A safety scanner hangs upside down under a robot's frame, at a corner where carts and pallet trucks will knock it. It needs a mount that also shields it. When it is taken off and put back, it must look the same way within 0.1°.

Datum: the frame's underside, on the scanner's axis, x outward. The frame has M4 nuts at (0, ±35), 4 mm grooved pins as dowels at (−15, −35) and (15, 35), holes for screw heads over the scanner's threads, and a 42 x 20 mm slot for its plugs. The scanner's body is 50 x 50 x 48 mm, with M4 threads in its top at (−12, ±17). Two plugs, 15 mm across, rise from it at (8, ±11), and come down with it. Under the body sits a 43 mm window, 29 mm high, that must see 270°.

Indoors; 600 a year.

The mount is a small box, open at the bottom, in 2 mm DC01: laser-cut, with four sides bent down from one plate. The top lies between frame and scanner. It measures 62 x 96 mm outside, which leaves 4 mm in front of and behind the body.

Three sides hang 52 mm. They cover the 48 mm body and end just past the top of the window, so the view stays open. The outward side is only 26 mm, which leaves the lower part of the body's front open. Each side wing has a 30 x 20 mm window.

The aim comes from two holes reamed to 4.05 mm for the dowels. These are 76 mm apart, so 0.05 mm of play turns the scanner by about 0.04° either way. Two fittings can thus differ by 0.08°. That is within 0.1°, but only with dowels ground to size: 0.02 mm less on them uses up the rest. The frame's grooved pins are made to h11 and may be 0.075 mm under size. The play is then 0.125 mm, and two fittings can differ by 0.19°. As drawn, the mount therefore misses the 0.1°: the frame must have ground 4 mm dowel pins, m6, in place of the grooved ones. The screws pass 4.5 mm holes and only clamp. The scanner must therefore stay screwed to its mount when the two come off: its own screws are 34 mm apart, and their 0.5 mm of play lets it turn 0.8° either way. A scanner that has been loosened in the mount, or changed, must be aimed afresh and its fields checked before the robot runs.

A slot, 42 x 20 mm, lets both plugs through the top, so the scanner comes down with them and they are unscrewed in the open.

The part in build123d (millimetres):

```python
"""Scanner bracket. Comes off downward with its scanner, which draws its plugs out of the frame, and finds its aim again on two dowels."""

import math
from typing import NamedTuple
from build123d import *

SHEET = 2
EDGE_R = 2 * SHEET
SCANNER_BOX, SCANNER_LIP, SCANNER_WING_WINDOW = (62, 96, 52), 26, (30, 20)
SCANNER_SCREWS, SCANNER_BOX_SCREWS = [(-12, -17), (-12, 17)], [(0, -35), (0, 35)]
SCANNER_PLUG_X = 8
PLUG_OPENING = (42, 20)
SCANNER_DOWELS, SCANNER_DOWEL = [(-15, -35), (15, 35)], (4, 6)
UP = (0, 0, 1)
DOWN = (0, 0, -1)
SIDES = (1, -1)
PITCH = {3: 0.5, 4: 0.7, 5: 0.8, 6: 1, 8: 1.25, 10: 1.5, 12: 1.75, 16: 2}
CLEAR = {3: 3.4, 4: 4.5, 5: 5.5, 6: 6.6, 8: 9, 10: 11, 12: 13.5}


class Holes(NamedTuple):
    """Like holes from their mouths: drilled, tapped or reamed to a depth, with a 90 degree sink at the mouth."""

    points: list
    along: tuple
    d: float
    depth: float
    kind: str = "drill"
    blind: bool = False
    sink: float = 0

    @property
    def pitch(self):
        return PITCH[self.d]

    @property
    def pilot(self):
        """Diameter and depth of the drill that goes first."""
        if self.kind == "tap":
            return round(self.d - self.pitch, 2), self.depth + self.blind * math.ceil(3 * self.pitch)
        if self.kind == "ream":
            return self.d - 0.3, self.depth + self.blind
        return self.d, self.depth


def level(points, z=0):
    return [(x, y, z) for x, y in points]


def outline(points):
    """A polygon; a third number rounds that corner."""
    with BuildSketch() as sketch:
        with BuildLine():
            Polyline(*[p[:2] for p in points], close=True)
        make_face()
        for x, y, r in (p for p in points if len(p) == 3 and p[2]):
            fillet(sketch.vertices().sort_by_distance((x, y, 0))[0], r)
    face = sketch.sketch.face()
    return face if face.normal_at().Z > 0 else -face


def profile(points):
    """The half section (radius, z) of a turned piece."""
    return Plane.XZ * outline(points)


def inside(path, t):
    """The path that runs t to the left of this one."""
    ways = [(Vector(b) - Vector(a)).normalized() for a, b in zip(path, path[1:])]
    lefts = [Vector(-w.Y, w.X) for w in ways]
    return [tuple(Vector(p) + (a + b) * (t / (1 + a.dot(b))))[:2] for p, a, b in zip(path, lefts[:1] + lefts, lefts + lefts[-1:])]


def band(path, t, r=None):
    """The section of bent sheet: one face follows the path, the metal lies to its left, and the bends have the inside radius r."""
    r = r or t
    turns = [(Vector(b) - Vector(a)).cross(Vector(c) - Vector(b)).Z > 0 for a, b, c in zip(path, path[1:], path[2:])]
    near, far = [0, *(r + t * left for left in turns), 0], [0, *(r + t * (not left) for left in turns), 0]
    return outline([(*p, k) for p, k in zip(path, near)] + [(*p, k) for p, k in zip(inside(path, t), far)][::-1])


def flange(corner, out, way, t, leg, span):
    """Folds a flange from a plate's edge. Its outer faces meet in the line through corner; span lies along that line."""
    plane = Plane(corner, x_dir=out, z_dir=Vector(out).cross(Vector(way)))
    axis = Vector(*map(abs, plane.z_dir))
    plane.origin += axis * span[0]
    extrude(plane * band([(-3 * t, 0), (0, 0), (0, leg)], t), amount=span[1] - span[0], dir=axis)


def hole_cutter(row):
    r, (pilot, deep) = row.d / 2, row.pilot
    mouth = [(row.sink / 2, 0), (r, row.sink / 2 - r)] if row.sink else [(r, 0)]
    step = [(pilot / 2, row.depth), (pilot / 2, deep)] if deep > row.depth else []
    end = (0, deep + 0.3 * pilot) if row.blind else (0, row.depth)
    with BuildPart() as part:
        revolve(profile([(0, 0), *mouth, (r, row.depth), *step, end]), Axis.Z)
    return part.part


def drill(rows):
    """Cuts the rows of holes from the piece that is being built."""
    for row in rows:
        cutter = hole_cutter(row)
        with Locations(*[Plane(p, z_dir=row.along) for p in row.points]):
            add(cutter, mode=Mode.SUBTRACT)


def screw_holes(size, points, along, depth):
    return Holes(points, along, CLEAR[size], depth)


SCANNER_BRACKET_SCREWS, SCANNER_BODY_SCREWS = screw_holes(4, level(SCANNER_BOX_SCREWS, -SHEET), UP, SHEET), screw_holes(4, level(SCANNER_SCREWS), DOWN, SHEET)
SCANNER_DOWEL_HOLES = Holes(level(SCANNER_DOWELS), DOWN, SCANNER_DOWEL[0] + 0.05, SHEET, "ream")


def plug_opening():
    """Both of a scanner's plugs pass through it, in the bracket and in the frame."""
    with BuildSketch() as sketch:
        with Locations((SCANNER_PLUG_X, 0)):
            SlotOverall(*PLUG_OPENING, rotation=90)
    return sketch.sketch


holes = (SCANNER_DOWEL_HOLES,)

depth, width, height = SCANNER_BOX
with BuildPart() as part:
    with BuildSketch():
        Rectangle(depth - 2 * EDGE_R, width - 2 * EDGE_R)
        add(plug_opening(), mode=Mode.SUBTRACT)
    extrude(amount=-SHEET)
    for side, leg in zip(SIDES, (SCANNER_LIP, height)):
        flange((side * depth / 2, 0, 0), (side, 0, 0), DOWN, SHEET, leg, (EDGE_R + SHEET - width / 2, width / 2 - EDGE_R - SHEET))
        flange((0, side * width / 2, 0), (0, side, 0), DOWN, SHEET, height, (EDGE_R - depth / 2, depth / 2 - EDGE_R))
    with BuildSketch(Plane.XZ):
        with Locations((0, SCANNER_WING_WINDOW[1] - height)):
            RectangleRounded(*SCANNER_WING_WINDOW, 2)
    extrude(amount=width / 2, both=True, mode=Mode.SUBTRACT)
    drill([SCANNER_BRACKET_SCREWS, SCANNER_BODY_SCREWS, *holes])

result = part.part
```
